- Carries the reading board of a motor's encoder at a fixed distance from a spinning glass disc, and on the shaft's axis.
- Datum: seat on the motor's rear bracket, with three M3 threads at radius 34 (90°, 210°, 330°). A 62 mm bore, 6 deep, is there to centre on.
- Board: 65 mm in diameter, its near face 23 mm from the datum. Three M3 screws at radius 28 (30°, 150°, 270°); two 2 mm dowels at radius 28 (0° and 180°), 2 mm proud of their seats, fix its place.
- Disc: 40 mm in diameter, far face 20.8 mm from the datum. Its 26 mm hub turns inside the part, and both are fitted after it.
- Cover: at least 75.9 mm inside for the first 3 mm from the datum.
- Near 100 °C at full load; 3,000 a year.

The board's distance and centre both depend on this piece, so seat, pilot and posts are in one casting of A380. At 3,000 a year the die replaces five loose pillars and their stacked errors.

A pilot 2.5 long, 0.04 smaller than the 62 mm bore, centres it. The plate is 75 mm in diameter and 3 thick, which just clears the cover. Its 45 mm opening lets the disc and hub go in afterwards.

Three posts of 8 mm take the board's screws, and two of 6 mm take the dowels, in blind reamed holes. All stand 23 high, and their tops are faced in one pass, so the board lies flat. Posts that tall would be slender alone; they run into an 18 mm high ring round the opening, which braces them.

Walls and posts have draft. Only the seat, pilot, post tops and holes are machined.

CAD program (build123d, mm):

```python
"""Encoder holder."""

import math
from build123d import *

LEAD_IN = 0.5
PILOT_PLAY = 0.04
STOCK = 0.6
DRAFT, CORE_DRAFT = 1.5, 3
STOCK_FILLET = 0.8
PITCH = {3: 0.5, 4: 0.7, 5: 0.8, 6: 1, 8: 1.25, 12: 1.75}
CLEARANCE = {3: 3.4, 4: 4.5, 5: 5.5, 8: 9}
HOLDER_PILOT_D = 62
HOLDER_D = 75
HOLDER_T = 3
HOLDER_PILOT_L = 2.5
HOLDER_SCREW_R = 34
SHROUD_IN, SHROUD_OUT, SHROUD_H, POST_R, POST_D, POST_H, POST_THREAD = 22.5, 26, 18, 28, 8, 23, 7.5
PIN_D = 2
PIN_L = 6
PIN_POST_D = 6
PIN_OUT = 2
FLIP = Rot(180, 0, 0)


def spun(x, y, angle):
    a = math.radians(angle)
    return x * math.cos(a) - y * math.sin(a), x * math.sin(a) + y * math.cos(a)


def lean(depth, angle):
    return depth * math.tan(math.radians(angle))


HOLDER_SCREWS = [spun(HOLDER_SCREW_R, 0, 90 + 120 * k) for k in range(3)]
POSTS = [spun(POST_R, 0, 30 + 120 * k) for k in range(3)]
PIN_POSTS = [(POST_R, 0), (-POST_R, 0)]


def profile(*points):
    """Half the section of a round piece, from (radius, z) corners."""
    with BuildSketch(Plane.XZ) as section:
        with BuildLine():
            Polyline(*points, close=True)
        make_face()
    return section.sketch


def rings(part, *places):
    """The round edges about the axis at these (radius, z), give or take the draft."""
    return part.edges().filter_by(GeomType.CIRCLE).filter_by(lambda edge: any(abs(edge.radius - r) < 0.7 and abs(edge.arc_center.Z - z) < 0.01 for r, z in places))


def drilled_depth(d, thread):
    return thread + 1.5 * PITCH[d] + 0.05


def tapped(d, thread):
    """A blind tapped hole under z = 0, with its chamfer."""
    r, core, floor = d / 2, round(d - PITCH[d] + 0.01, 1) / 2, drilled_depth(d, thread)
    with BuildPart() as hole:
        revolve(profile((0, 0), (r + 0.3, 0), (r, -0.3), (r, -thread), (core, -thread), (core, -floor), (0, -floor)), Axis.Z)
    return hole.part


def holder_casting():
    """The encoder holder as cast; z = 0 lies on the rear bracket."""
    pilot, top = HOLDER_PILOT_D / 2, HOLDER_PILOT_L + STOCK
    with BuildPart() as casting:
        revolve(profile((pilot - 3, top), (pilot + STOCK, top), (pilot + STOCK + 0.1, STOCK), (HOLDER_D / 2, STOCK), (HOLDER_D / 2 - 0.1, -HOLDER_T), (SHROUD_OUT, -HOLDER_T),
                        (SHROUD_OUT - lean(SHROUD_H, DRAFT), -SHROUD_H), (SHROUD_IN + lean(SHROUD_H, CORE_DRAFT), -SHROUD_H), (SHROUD_IN, 0), (pilot - 3.2, 0)), Axis.Z)
        fillet(rings(casting, (pilot + STOCK, STOCK), (pilot - 3, 0), (SHROUD_OUT, -HOLDER_T)), STOCK_FILLET)
        with BuildSketch(Plane.XY.offset(-HOLDER_T)):
            with Locations(*POSTS):
                Circle(POST_D / 2)
            with Locations(*PIN_POSTS):
                Circle(PIN_POST_D / 2)
        extrude(amount=HOLDER_T - POST_H - STOCK, taper=DRAFT)
    return casting.part


pilot = (HOLDER_PILOT_D - PILOT_PLAY) / 2
with BuildPart() as holder:
    add(holder_casting())
    revolve(profile((0, 10), (HOLDER_D, 10), (HOLDER_D, 0), (pilot, 0), (pilot, HOLDER_PILOT_L - LEAD_IN), (pilot - LEAD_IN, HOLDER_PILOT_L), (0, HOLDER_PILOT_L)), Axis.Z, mode=Mode.SUBTRACT)
    split(bisect_by=Plane.XY.offset(-POST_H), keep=Keep.TOP)
    with Locations(*HOLDER_SCREWS):
        Hole(CLEARANCE[3] / 2)
    with Locations(*[Pos(x, y, -POST_H) * FLIP for x, y in POSTS]):
        add(tapped(3, POST_THREAD), mode=Mode.SUBTRACT)
    with Locations(*[Pos(x, y, -POST_H) * FLIP for x, y in PIN_POSTS]):
        CounterSinkHole(PIN_D / 2, PIN_D / 2 + 0.3, PIN_L - PIN_OUT + 1, 90)

result = holder.part
```
